- Five magnet rotors stand in a row at 57 mm pitch and must turn together, one to one, through 180°. Neighbours may turn opposite ways. This piece couples them; 2,000 a year.
- Each rotor has a flat face with a 20.04 mm seat, 5 mm high, and a 19.94 mm stem above it.
- Two 4 mm legs come up through that face at (±20, -3) from the axis. They must be pressed down until 7 mm stand proud, and they carry the torque.
- At rest all rotors point the same way, with magnetic north toward -Y. The assembler has to see this.
- A bush flange lies 9.6 mm above the face; some end float must remain. The walls are 31 mm from each axis.
- A hand can put 37.5 N m on the middle rotor. If one side jams, it all passes to one neighbour.

Equal gears with a 57 mm pitch diameter mesh directly: module 1.5 with 38 teeth. Their tips, at 30 mm radius, clear the walls by 1 mm. A thickness of 9 mm leaves 0.6 mm of float.

In a jam the teeth take 37.5 / 0.0285 = 1,316 N, about 255 MPa at the root. That rules out plastic, so I choose 16MnCr5: turned, drilled, hobbed and case hardened. The floors of the leg holes are milled flat, since a drill's point would leave only 0.7 mm of the 2 mm above them. The bore is ground afterwards, since hardening moves it and it has to press onto the seat.

One gear should fit every rotor. With the teeth a quarter pitch off the line of the legs, two gears in the same position meet tooth to gap. The leg holes are 4.2 mm and blind, 7 mm deep, so their floors drive the legs to depth as the gear goes home. A 3 mm through hole over north shows the timing.

The part in CadQuery (millimetres):

```python
"""Gear, its underside at Z = 0. Drawn with a tooth on +X; it sits on its rotor turned by GEAR_PHASE, anticlockwise from above, which brings its holes over the legs."""

from math import acos, cos, degrees, pi, radians, sin, tan
import cadquery as cq

LEAD_IN = 0.5
MODULE, TEETH, GEAR_T, BACKLASH = 1.5, 38, 9, 0.15
GEAR_BORE = 20
GEAR_HOLE, GEAR_HOLE_DEPTH = 4.2, 7  # the floors of these holes press the legs to their depth
GEAR_PHASE = 90 / TEETH  # a quarter pitch between legs and teeth: all five gears mesh with their magnets in line
MARK_AT, MARK_D = (0, -20), 3  # timing hole over the magnet's north pole, toward -Y at rest
LEGS = [(x, -3) for x in (-20, 20)]  # both off centre toward north, so a reversed magnet doesn't fit


def turned(point, angle):
    """A point turned about the origin."""
    c, s = cos(radians(angle)), sin(radians(angle))
    return (point[0] * c - point[1] * s, point[0] * s + point[1] * c)


def seat(d, depth, lead=LEAD_IN):
    """A reamed or bored hole with its lead-in."""
    return (
        cq.Workplane("XZ")
        .polyline([(0, 0), (d / 2 + lead, 0), (d / 2, lead), (d / 2, depth), (0, depth)])
        .close()
        .revolve(360, (0, 0), (0, 1))
    )


def gear_outline():
    """Involute teeth, 20 degrees, the first on +X."""
    pitch_r = MODULE * TEETH / 2
    base_r, tip_r, root_r = pitch_r * cos(radians(20)), pitch_r + MODULE, pitch_r - 1.25 * MODULE

    def involute(r):
        return tan(acos(base_r / r)) - acos(base_r / r)

    def half_tooth(r):
        return degrees((pi * MODULE / 2 - BACKLASH) / (2 * pitch_r) + involute(pitch_r) - involute(max(r, base_r)))

    radii = [root_r + (tip_r - root_r) * k / 5 for k in range(6)]
    outline = cq.Workplane("XY")
    for k in range(TEETH):
        a = 360 * k / TEETH
        rising = [turned((r, 0), a - half_tooth(r)) for r in radii]
        falling = [turned((r, 0), a + half_tooth(r)) for r in reversed(radii)]
        outline = (
            outline.spline(rising)
            .threePointArc(turned((tip_r, 0), a), falling[0])
            .spline(falling)
            .threePointArc(
                turned((root_r, 0), a + 180 / TEETH),
                turned((root_r, 0), a + 360 / TEETH - half_tooth(root_r)),
            )
        )
    return outline.close()


gear = gear_outline().extrude(GEAR_T)
gear = gear.cut(seat(GEAR_BORE, GEAR_T))
for leg in LEGS:
    x, y = turned(leg, -GEAR_PHASE)
    gear = gear.cut(seat(GEAR_HOLE, GEAR_HOLE_DEPTH).translate((x, y, 0)))

# round the floors of the leg holes
gear = gear.edges(
    cq.selectors.BoxSelector((-30, -30, GEAR_HOLE_DEPTH - 0.1), (30, 30, GEAR_HOLE_DEPTH + 0.1))
).fillet(LEAD_IN)

mark = cq.Workplane("XY").pushPoints([turned(MARK_AT, -GEAR_PHASE)]).circle(MARK_D / 2).extrude(GEAR_T)
result = gear.cut(mark)
```
